The last part of a 20 kg robot: users bolt their grippers to it, often and not always gently.

- Tool side to ISO 9409-1: 50 mm pitch circle with M6 threads and a 6 mm pin hole, 31.5 mm centring bore, 63 mm rim. Give users the 45° pattern, seven threads and the pin.
- Robot side: the reducer's output, 58 mm in diameter, with eight M4 threads on 43 mm, halfway between the tool threads' angles. A 5 mm dowel, 11.5 mm off centre and halfway between two of the M4 threads' angles, lets it fit one way only. Seen from the tool, the pin hole stands a quarter turn anticlockwise from the dowel.
- Output face to tool face: 10 mm. The reducer's fixed case begins 6 mm behind the output face.
- A visible zero mark on the rim, opposite the dowel.
- Drive torque peaks at 70 N m.
- Clean rooms, 5 to 55 °C.
- 400 a year.

Threads that are used again and again call for steel, so I turn the flange from 42CrMo4 and black it. The M6 threads go right through the 10 mm between the two faces, which gives ten turns. But they open onto the reducer's output: a screw that reaches in more than 10 mm pushes against it, strains the M4 screws and leaves the gripper loose. The user's manual must therefore limit the tool screws to 9 mm of reach into the flange.

Both centring diameters are turned: the 31.5 mm bore, 6 mm deep, for the tool, and a 58 mm recess, 1.5 mm deep, that fits over the reducer's output. The rim then ends 4.5 mm clear of the fixed case.

The eight M4 heads must disappear below the tool face, so they sit in 7.5 mm seats, 4.5 mm deep. Between the tool threads these keep about 3 mm of metal to the M6 holes and 2 mm to the centring bore. At 70 N m each screw position carries 70 / 0.0215 / 8 = 407 N, which clamping friction holds.

The dowel hole opens in the bore's floor. A 12 mm hole goes through the middle, and the zero mark is a shallow engraved notch on the rim.

CAD program (OpenSCAD, mm):

```openscad
// Tool flange. The origin is the wrist centre and z points to the tool: the reducer's output face lies at z = 143, the tool face at z = 153.

$fn = 96;
eps = 0.01;

HAND = 153;  // wrist centre to the flange face
LEAD = 0.5;  // lead-in chamfer of seats and spigots
CLEAR_4 = 4.5;  // ISO 273

// the A6 reducer's output
A6_OUTPUT = 58;
A6_OUTPUT_PCD = 43;
A6_OUTPUT_SCREWS = 8;
A6_FACE = HAND - 10;

// ISO 9409-1-50-4-M6, with three more threads between
FLANGE_D = 63;
FLANGE_START = A6_FACE - 1.5;
FLANGE_BORE = 12;
TOOL_SEAT = 31.5;
TOOL_SEAT_FLOOR = HAND - 6;
TOOL_PCD = 50;
TOOL_SCREW = 6;

SCREW_SEAT = 7.5;
SCREW_SEAT_DEPTH = 4.5;

DOWEL_X = 11.5;  // in the A6 reducer's output, so that the flange fits one way only
DOWEL_D = 5;

PIN_D = 6;
PIN_DEPTH = 6;
PIN_DRILL = PIN_D - 0.2;

NOTCH_DEPTH = 0.5;


// Places children on a pitch circle at these angles.
module ring(pcd, angles) {
    for (a = angles)
        rotate([0, 0, a]) translate([pcd / 2, 0, 0]) children();
}


module body() {
    r = FLANGE_D / 2;
    spigot = A6_OUTPUT / 2;
    bore = FLANGE_BORE / 2;
    seat = TOOL_SEAT / 2;
    rotate_extrude($fn = 192)
        polygon([
            // outside
            [r - LEAD, FLANGE_START],
            [r, FLANGE_START + LEAD],
            [r, HAND - LEAD],
            [r - LEAD, HAND],
            // inside
            [seat + LEAD, HAND],
            [seat, HAND - LEAD],
            [seat, TOOL_SEAT_FLOOR],
            [bore + LEAD, TOOL_SEAT_FLOOR],
            [bore, TOOL_SEAT_FLOOR - LEAD],
            [bore, A6_FACE + LEAD],
            [bore + LEAD, A6_FACE],
            [spigot, A6_FACE],
            [spigot, FLANGE_START + LEAD],
            [spigot + LEAD, FLANGE_START]
        ]);
}


module through_hole(d, top) {
    translate([0, 0, A6_FACE - eps])
        cylinder(d = d, h = top - A6_FACE + 2 * eps);
}


module flange_screw() {
    through_hole(CLEAR_4, HAND - SCREW_SEAT_DEPTH);
    translate([0, 0, HAND - SCREW_SEAT_DEPTH])
        cylinder(d = SCREW_SEAT, h = SCREW_SEAT_DEPTH + eps);
}


// A reamed blind hole; the drill goes 1 mm beyond the reamer.
module locating_pin() {
    drilled = PIN_DEPTH + 1;
    point = PIN_DRILL / 2 * tan(20);
    translate([0, 0, HAND])
        rotate_extrude()
            polygon([
                [0, eps],
                [PIN_D / 2, eps],
                [PIN_D / 2, -PIN_DEPTH],
                [PIN_DRILL / 2, -PIN_DEPTH],
                [PIN_DRILL / 2, -drilled],
                [0, -drilled - point]
            ]);
}


// A V groove of 120 degrees that marks the axis's zero, along the whole rim.
module zero_notch() {
    half = (NOTCH_DEPTH + 0.2) * tan(60);
    translate([-FLANGE_D / 2, 0, FLANGE_START - 1])
        linear_extrude(HAND - FLANGE_START + 2)
            polygon([[NOTCH_DEPTH, 0], [-0.2, half], [-0.2, -half]]);
}


difference() {
    body();

    // A6 output screws
    ring(A6_OUTPUT_PCD, [for (k = [0 : A6_OUTPUT_SCREWS - 1]) (k + 0.5) * 360 / A6_OUTPUT_SCREWS])
        flange_screw();

    // dowel
    translate([DOWEL_X, 0, 0]) through_hole(DOWEL_D, TOOL_SEAT_FLOOR);

    zero_notch();

    // tool screws
    ring(TOOL_PCD, [135 : 45 : 405]) through_hole(TOOL_SCREW, HAND);

    // locating pin
    ring(TOOL_PCD, [90]) locating_pin();
}
```
